A worm gearbox rides on a crawler's drive shaft and would spin round it if nothing held it. Design the arm that holds it.

With the shaft's axis as datum: the gearbox's side face has a 180 spigot and four M12 threads on a 215 circle, at 45 degrees to the horizontal. The anchor is a rubber bush, 224 ahead and 103 below, its middle 6 out from that side face. Its steel shell is 44.05 across and 30 long, and has to be pressed in.

A frame member crosses the arm's path, from 184 to 264 ahead and from 5 to 65 below. A guard plate lies 145 below.

Shaft torque is 600 N m rated and 1,800 when the brake grabs. The place is wet and muddy. One per gearbox, 200 a year.

Spigot face and bush lie in one plane, so a flat plate will do, and a laser cuts it without tooling. The bush is 247 from the shaft, so the brake's 1,800 N m becomes 7.3 kN there.

I take 12 mm S355. A ring 250 across, with a 180.4 pilot hole and four 13.5 holes, fits the gearbox. From it the arm runs low, because the frame member is in the way. The eye is 64 across: its top passes 6 under the member and its foot stays 10 above the guard.

Behind the member, a 40 radius carries the arm up into the ring. There, about 72 from the bush, 7.3 kN × 72 bends a section 69 x 12 by 55 MPa.

A laser edge is too rough for a press fit, so the 44 eye is drilled and bored. Two 6.6 holes, one in the arm and one in the ring, hold the plate for that.

The model, in CadQuery:

```python
"""Torque arm. The gearbox rides on the shaft alone; this arm takes its reaction into a rubber bush, which follows the frame's weld tolerance."""

import cadquery as cq

PITCH = 84
LINKS = 60
TEETH = 11
CENTRES = (LINKS - TEETH) * PITCH / 2
END_X = CENTRES / 2
AXLE_Z = 200
PLATE_T = 12
BEAM = (80, 60, 4)  # tubes: width, height, wall; their corners have twice the wall as radius
BEAM_W = BEAM[0]
REAR_X = -805
CLEAR = {4: 4.5, 5: 5.5, 6: 6.6, 8: 9, 12: 13.5, 16: 17.5, 24: 26}  # clearance holes
SPIGOT_D = 180
BOLT_CIRCLE = 215
TORQUE_R = 125
TORQUE_PILOT = SPIGOT_D + 0.4
PIN_Z = 97
EYE_R = 32
EYE = (REAR_X + END_X, PIN_Z - AXLE_Z)  # under the rear cross member, 247 from the shaft
FIXTURE_HOLES = [(EYE[0] - 50, EYE[1]), (-BOLT_CIRCLE / 2, 0)]  # they hold the arm while its eye is bored
BUSH_D = 44

x, y = EYE
knee = x - BEAM_W / 2 - EYE_R

arm = (
    cq.Workplane("XY")
    .polyline([(0, -TORQUE_R), (x, y - EYE_R), (x, y + EYE_R), (knee, y + EYE_R), (TORQUE_R - 10, 0), (0, 0)])
    .close()
    .extrude(PLATE_T)
    .edges(cq.selectors.NearestToPointSelector((knee, y + EYE_R, PLATE_T / 2)))
    .fillet(40)
)
disc = cq.Workplane("XY").circle(TORQUE_R).extrude(PLATE_T)
eye = cq.Workplane("XY").center(x, y).circle(EYE_R).extrude(PLATE_T)

result = (
    disc.union(arm)
    .union(eye)
    .faces(">Z")
    .workplane(origin=(0, 0, 0))
    .hole(TORQUE_PILOT)
    .polarArray(BOLT_CIRCLE / 2, 45, 360, 4)
    .hole(CLEAR[12])
    .pushPoints([EYE])
    .hole(BUSH_D)
    .pushPoints(FIXTURE_HOLES)
    .hole(CLEAR[6])
)
```
